Each end of an air valve needs a closed cylinder in which signal air of up to 8 bar drives a piston, 20,000 cylinders a year in all. The piston is 10 mm long with a lip seal for a 32 mm bore; its front face travels from the joint face to 10 mm behind it. The room in front of the piston must breathe.

The joint face meets a block of 38 x 58 mm. Two M4x35 pan head screws, heads 8 mm across and 3.1 mm high on 0.9 mm washers, must reach 8.1 mm past it; at one end they are M4x65 and reach 38.1 mm. Seen from outside, they sit 14.5 mm left and 22 mm above the axis, and opposite. The air fitting is G1/8 with a 14 mm hexagon, on the axis at the outer end. Heads may not stand proud, and length is limited to 40 mm.

At this number a die pays, and one shape serves both ends. The cap is cast in A380 with 0.8° of draft outside and 1.5° in the pockets; the cylinder is then bored and the port tapped.

The cylinder is 22 mm deep: 10 mm of piston, 10 mm of travel and 2 mm spare. Pockets cored from the joint face leave at least 2.5 mm round it behind the mouth, so 8 bar gives 0.8 x 16 / 2.5 = 5 MPa. A 60° mouth of 33.5 mm leads the lip seal in.

The screws fix their seats at 35 - 8.1 - 0.9 = 26 mm. With a 32.5 mm cap, that makes corner notches 6.5 mm deep, which sink the heads by 2.5 mm. The G1/8 thread runs through a central boss, with a cored moat round it to avoid a thick lump. An 18 mm spot face takes the hexagon. A 5 x 0.6 mm groove in the joint face, from the cylinder to one side, vents the front room.

The part in build123d (millimetres):

```python
"""Pilot cap."""

from math import radians, tan
from build123d import *

HEIGHT, EDGE_R = 58, 1.2
WIDTH = 38
CAP_L = 32.5
SIDE = WIDTH / 2
TOP = HEIGHT / 2
SCREW_Y, SCREW_Z = 14.5, 22  # from the axis, sideways and upward
SCREWS = [(-SCREW_Y, SCREW_Z), (SCREW_Y, -SCREW_Z)]
SCREW_CLEAR, SCREW_VOID = 4.5, 5  # the cast hole at the screw's seat, and the width that the pockets allow for it
NOTCH, NOTCH_L, NOTCH_R, CAP_R = 12, 6.5, 4.5, 0.6
VENT_W, VENT_L = 5, 0.6
PILOT_SEAT, PILOT_SEAT_L = 18, 1
PILOT_D = 9.728
CYLINDER_D, CYLINDER_L, CYLINDER_MOUTH = 32, 22, 33.5
WALL, END_WALL, MOAT_D, CORE_R, ROOT_R, CORE_STEP = 2.5, 4, 30.4, 1.8, 0.6, 0.8
DRAFT, PIN_DRAFT, CORE_DRAFT = 0.8, 1, 1.5
UP = (Align.CENTER, Align.CENTER, Align.MIN)


def taper(length, angle=CORE_DRAFT):
    return length * tan(radians(angle))


def cap_pocket(corner, depth, inset=0):
    """A core that keeps a wall to the cylinder and to a screw corner of this width"""
    with BuildPart() as core:
        with BuildSketch() as pocket:
            Rectangle(WIDTH - 2 * (WALL + inset), TOP - WALL - inset, align=(Align.CENTER, Align.MIN))
            Circle(CYLINDER_D / 2 + WALL + inset, mode=Mode.SUBTRACT)
            with Locations((-SIDE, TOP)):
                Rectangle(2 * (corner + WALL), HEIGHT, mode=Mode.SUBTRACT)
            fillet(pocket.vertices(), CORE_R)
        extrude(amount=depth)
        draft(core.faces().sort_by(Axis.Z)[1:-1], Plane.XY, CORE_DRAFT)
        fillet(core.edges().group_by(Axis.Z)[-1], ROOT_R)
    return core.part


def cap_shell():
    """The cap as far as the die forms it to size; the joint face is z = 0."""
    floor, deep = CAP_L - NOTCH_L, CAP_L - END_WALL
    end_face, corners = Plane.YX.offset(-CAP_L), [(TOP, -SIDE), (-TOP, SIDE)]
    cores = [cap_pocket(NOTCH, deep, CORE_STEP), cap_pocket(SIDE - SCREW_Y + SCREW_VOID / 2, floor - WALL)]
    with BuildPart() as notches:
        with BuildSketch(end_face):
            with Locations(*corners):
                RectangleRounded(2 * NOTCH, 2 * NOTCH, NOTCH_R)
        extrude(amount=NOTCH_L, taper=CORE_DRAFT)
        fillet(notches.edges().group_by(Axis.Z)[0], ROOT_R)
    with BuildPart() as cap:
        with BuildSketch():
            RectangleRounded(WIDTH, HEIGHT, EDGE_R)
        extrude(amount=CAP_L, taper=DRAFT)
        fillet(cap.edges().group_by(Axis.Z)[-1], CAP_R)
        add(notches.part, mode=Mode.SUBTRACT)
        with PolarLocations(0, 2):
            add(cores, mode=Mode.SUBTRACT)
        with Locations(*SCREWS):
            Cone(SCREW_CLEAR / 2 + taper(floor, PIN_DRAFT), SCREW_CLEAR / 2, floor, align=UP, mode=Mode.SUBTRACT)
        with BuildSketch(Plane.XZ) as moat:  # cored round the port's boss
            boss, rim, run = PILOT_SEAT / 2, MOAT_D / 2, taper(deep - CYLINDER_L)
            Polygon((boss, CYLINDER_L), (rim, CYLINDER_L), (rim - run, deep), (boss + run, deep), align=None)
            fillet(moat.vertices().group_by(Axis.Y)[-1], 2 * ROOT_R)
        revolve(axis=Axis.Z, mode=Mode.SUBTRACT)
    return cap.part


shell = cap_shell()
with BuildPart() as cap:
    add(shell)
    with Locations(Plane.YX):
        CounterSinkHole(CYLINDER_D / 2, CYLINDER_MOUTH / 2, CYLINDER_L, 60)
    with Locations((0, 0, CAP_L)):
        CounterBoreHole(PILOT_D / 2, PILOT_SEAT / 2, PILOT_SEAT_L)
    with Locations((-SIDE / 2, 0)):  # vents the room in front of the piston
        Box(SIDE, VENT_W, VENT_L, align=UP, mode=Mode.SUBTRACT)

result = cap.part
```
